In the 34.5 kV cable chamber of an outdoor transformer, three surge arresters and the screens of three cables need one common earth, from which a single 50 mm² lead runs to the tank. The part lies on a steel shelf 5 mm thick with a flat 80 mm wide, which has 13.5 mm holes in one line: at 0 and ±400 mm from the middle for the arresters, and at ±180 and ±540 mm for the three screens and the tank lead. Each arrester weighs 4.2 kg, stands on a foot 44 mm across with an M12 stud 32 mm long, and discharges 10 kA; the air is damp, and the works builds 150 transformers a year.

Seven connections have to share one low-resistance path, so I use a flat copper bar, sawn to 1300 mm, drilled and tinned. Tin keeps the bolted faces from tarnishing in damp air and suits both the steel shelf and the cable lugs.

The bar is 50 × 6 mm. Its width carries the whole 44 mm foot of an arrester. At a hole, (50 − 13.5) × 6 = 219 mm² of copper is left, over four times the section of the 50 mm² lead, so the bar is never the weak link in a discharge. The thickness also suits the studs: 32 mm less 6 mm of bar and 5 mm of shelf leaves 21 mm for a washer and nut below.

All seven holes are 13.5 mm and match the shelf, so the bolts that make the contacts also hold the bar down.

The model, in CadQuery:

```python
"""Earth bar. The arresters stand on it; its bolts take the screens of the three cables and the lead to the tank."""

import cadquery as cq

CLEAR = {4: 4.5, 5: 5.5, 6: 6.6, 8: 9, 10: 11, 12: 13.5, 16: 18, 20: 22}
EARTH_BAR = (1300, 50, 6)
SCREEN_XS = (-540, -180, 180, 540)
HV_PITCH = 400


def row(count, pitch):
    return [(k - (count - 1) / 2) * pitch for k in range(count)]


EARTH_BAR_HOLES = [(x, 0) for x in (*row(3, HV_PITCH), *SCREEN_XS)]

result = (
    cq.Workplane("XY")
    .box(*EARTH_BAR, centered=(True, True, False))
    .faces(">Z")
    .workplane(origin=(0, 0, 0))
    .pushPoints(EARTH_BAR_HOLES)
    .hole(CLEAR[12])
)
```
